This is the sealed chamber of a tissue processor, holding formalin, alcohols, xylene or wax at up to 65 C, under 0.5 bar of vacuum or 0.35 bar of pressure; 400 a year. Measured from the floor's centre, a 208 mm valve disc turns in a 44 mm bush, and its PTFE ring, pressed down by seals squeezed only 0.6 mm, slides on the floor between 73 and 99 mm radius over 20 hose barbs at 86 mm; four M6 posts at 58 mm carry the chamber, brushes stand at 54 and 65 mm, and five sensors and an air fitting enter from behind, 32 to 202 mm up, all barbs, brushes and fittings being M10 x 1. The lid seals at 113 to 121 mm radius on a mouth sloping 12 degrees, 200 mm up at its middle, and pulls upwards with 660 N at a latch 170 mm in front and 740 N at a hinge 150 mm behind.

Barbs, brushes and wall fittings need 28 threaded bosses. Welding them into a metal pot would be slow, so the chamber is moulded in PPS with 40% glass, which stands these liquids at 65 C. The six wall bosses all point backwards, so one slide forms them.

The bore is 210 mm at the floor, 1 mm clear of the disc all round, and widens by 1 degree for release. A moulded floor is not flat enough for a sliding seal. It gets 0.5 mm extra, which is machined off together with the ports and the bush's seat.

Four weep holes let air in under the disc, so vacuum lifts the disc, and its shaft pulls the floor's middle up with about 0.05 x π x 97² = 1,480 N. A bare 4.5 mm floor of 14,000 MPa would bow about 1,480 x 105² / (16π x 117,000) = 2.8 mm, far more than the seals' 0.6 mm squeeze. Twenty radial ribs between the ports, 15.5 mm deep, stiffen it.

The mouth's flange reaches well outside the wall to carry latch and hinge. Two gussets at front and back lead their pull into the wall.

The part in FreeCAD (millimetres):

```python
"""Vessel."""

import FreeCAD as App
import Part
from FreeCAD import Vector
from math import cos, radians, sin, tan


def polar(r, angle, centre=(0, 0)):
    return centre[0] + r * cos(radians(angle)), centre[1] + r * sin(radians(angle))


def grid(us, vs):
    return [(u, v) for u in us for v in vs]


UP = Vector(0, 0, 1)
YZ = App.Placement(Vector(), App.Rotation(Vector(1, 1, 1), 120))  # (u, v) are (y, z), and z points along x

DEPTH = 200
SLOPE = 12
BORE_R = 105
VESSEL_WALL = 4.5
RIM = App.Placement(Vector(0, 0, DEPTH), App.Rotation(Vector(0, 1, 0), -SLOPE))
PORT_COUNT, PORT_R, PORT_D, PORT_THREAD, PORT_SEAT = 20, 86, 9, 10, -14  # M10 x 1
PORTS = [polar(PORT_R, k * 360 / PORT_COUNT) for k in range(PORT_COUNT)]
RING_RS = (54, 65)
BRUSHES = [polar(RING_RS[0], 18), polar(RING_RS[1], -18)]
WALL_SEAT, PROBE, AIR_PORT = 120, (0, 32), (0, 202)
LEVELS = [(0, 69), (0, 114), (0, 159), (20, 168)]  # three tiers, and overfill 9 below the mouth's front lip
WALL_PORTS = [PROBE, *LEVELS, AIR_PORT]
FLOOR_STOCK, SEAT_D, PORT_MOUTH, WEEPS = 0.5, 207, 10, [polar(68, 90 * k) for k in range(4)]
HUB_BUSH = (44, 40.08, 16)
POSTS = [polar(58, 45 + 90 * k) for k in range(4)]
POST_SEAT = -20
POST_TAP = 14
KEEPER_HOLES = grid([-178], (-18, 18))
HINGE_HOLES = grid([156], (-26, 0, 26))


def outline(points):
    """A closed wire. (u, v, r) rounds that corner."""
    corners = []
    for k, p in enumerate(points):
        corner = Vector(p[0], p[1], 0)
        if len(p) == 2:
            corners.append([corner])
            continue
        before, after = points[k - 1], points[(k + 1) % len(points)]
        a = (Vector(before[0], before[1], 0) - corner).normalize()
        b = (Vector(after[0], after[1], 0) - corner).normalize()
        half = a.getAngle(b) / 2
        reach = p[2] / tan(half)
        middle = corner + (a + b).normalize() * (p[2] / sin(half) - p[2])
        corners.append([corner + a * reach, middle, corner + b * reach])
    edges = []
    for k, corner in enumerate(corners):
        edges.append(Part.LineSegment(corners[k - 1][-1], corner[0]).toShape())
        if len(corner) == 3:
            edges.append(Part.Arc(*corner).toShape())
    return Part.Wire(edges)


def prism(points, way):
    """Extrudes a flat polygon of (x, y, z) points."""
    return Part.Face(Part.makePolygon([Vector(*p) for p in points + points[:1]])).extrude(way)


def holes(a, b, d, centres=((0, 0),), on=App.Placement()):
    return [Part.makeCylinder(d / 2, b - a, Vector(u, v, a)).transformed(on.toMatrix()) for u, v in centres]


def bosses(root, tip, d, centres=((0, 0),), on=App.Placement(), seam=0):
    """Moulded bosses along z, d across at the tip, with 1 degree of draft. The seam's angle can hide it in a rib."""
    height = abs(tip - root)
    way = UP if tip > root else -UP
    cones = []
    for u, v in centres:
        cone = Part.makeCone(d / 2 + height * tan(radians(1)), d / 2, height, Vector(u, v, root), way)
        cones.append(cone.rotated(Vector(u, v, 0), UP, seam).transformed(on.toMatrix()))
    return cones


def drafted(z0, z1, u0, u1, v0, v1, r, draft):
    """A block with round corners that narrows from z0 to z1."""
    d = abs(z1 - z0) * tan(radians(draft))
    wires = []
    for z, i in ((z0, 0), (z1, d)):
        wire = outline([(u0 + i, v0 + i, r), (u1 - i, v0 + i, r), (u1 - i, v1 - i, r), (u0 + i, v1 - i, r)])
        wires.append(wire.translated(Vector(0, 0, z)))
    return Part.makeLoft(wires, True, True)


def vessel_room(w=0):
    r = BORE_R + w
    profile = outline([(0, -w), (r, -w, 1.5 + w), (r + 280 * tan(radians(1)), 280), (0, 280)])
    return Part.Face(profile.rotated(Vector(), Vector(1, 0, 0), 90)).revolve(Vector(), UP, 360)


machined = True

gusset_side = prism([(-190, -40, 157), (-100, -40, 85), (100, -40, 150), (175, -40, 235)], Vector(0, 80, 0))
gussets = []
for y in (-36, 36):
    gusset = prism([(-195, y - 1, 80), (-195, y + 1, 80), (-195, y + 2.5, 240), (-195, y - 2.5, 240)], Vector(375, 0, 0))
    gussets.append(gusset.common(gusset_side))

rib = prism([(24, -1.1, POST_SEAT), (24, 1.1, POST_SEAT), (24, 1.4, -2), (24, -1.4, -2)], Vector(84, 0, 0))
rib = rib.cut(prism([(92, -2, POST_SEAT), (108, -2, POST_SEAT), (108, -2, -2)], Vector(0, 4, 0)))
ribs = [rib.rotated(Vector(), UP, (k + 0.5) * 360 / PORT_COUNT) for k in range(PORT_COUNT)]

above_rim = Part.makeBox(600, 600, 300, Vector(-300, -300, 0)).transformed(RIM.toMatrix())
flange = Part.makeBox(440, 360, VESSEL_WALL, Vector(-220, -180, -VESSEL_WALL)).transformed(RIM.toMatrix())
part = vessel_room(VESSEL_WALL).cut(above_rim)
part = part.fuse(flange).removeSplitter()
part = part.common(drafted(260, -30, -195, 180, -158, 158, 20, 1))

for added in (
    gussets,
    ribs,
    bosses(-2, PORT_SEAT, 16, PORTS),
    bosses(-2, POST_SEAT, 18, BRUSHES, seam=120),
    bosses(-2, POST_SEAT, 13, POSTS[::2], seam=45) + bosses(-2, POST_SEAT, 13, POSTS[1::2], seam=135),
    bosses(-2, POST_SEAT, 53, seam=9),
    bosses(BORE_R - 3, WALL_SEAT, 16, WALL_PORTS, YZ),
):
    part = part.fuse(added).removeSplitter()

cuts = [
    [vessel_room().translated(Vector(0, 0, FLOOR_STOCK))],
    bosses(POST_SEAT, FLOOR_STOCK, HUB_BUSH[0] - 1.5),
    holes(POST_SEAT, FLOOR_STOCK if machined else -3, PORT_D, PORTS),
    holes(POST_SEAT, FLOOR_STOCK, PORT_D, BRUSHES),
    holes(POST_SEAT, FLOOR_STOCK, 5, WEEPS),  # they air the space under the disc, which holds its heater, and drip when the seal is worn
    holes(0, WALL_SEAT, PORT_D, WALL_PORTS, YZ),
    holes(POST_SEAT, POST_SEAT + POST_TAP + 3, 5, POSTS),
]
if machined:
    cuts += [
        holes(0, FLOOR_STOCK + 1, SEAT_D),
        holes(POST_SEAT, 0, HUB_BUSH[0]),
        [Part.makeCone(0, PORT_MOUTH / 2, PORT_MOUTH / 2, Vector(x, y, -PORT_MOUTH / 2)) for x, y in PORTS],
        holes(PORT_SEAT, PORT_SEAT + 10, PORT_THREAD, PORTS),
        holes(POST_SEAT, POST_SEAT + 10, PORT_THREAD, BRUSHES),
        holes(WALL_SEAT - 10, WALL_SEAT, PORT_THREAD, WALL_PORTS, YZ),
        holes(POST_SEAT, POST_SEAT + POST_TAP, 6, POSTS),
        holes(-VESSEL_WALL, 0, 4.5, KEEPER_HOLES + HINGE_HOLES, RIM),
    ]
for tools in cuts:
    part = part.cut(tools)

result = part.removeSplitter()
Part.show(result)
```
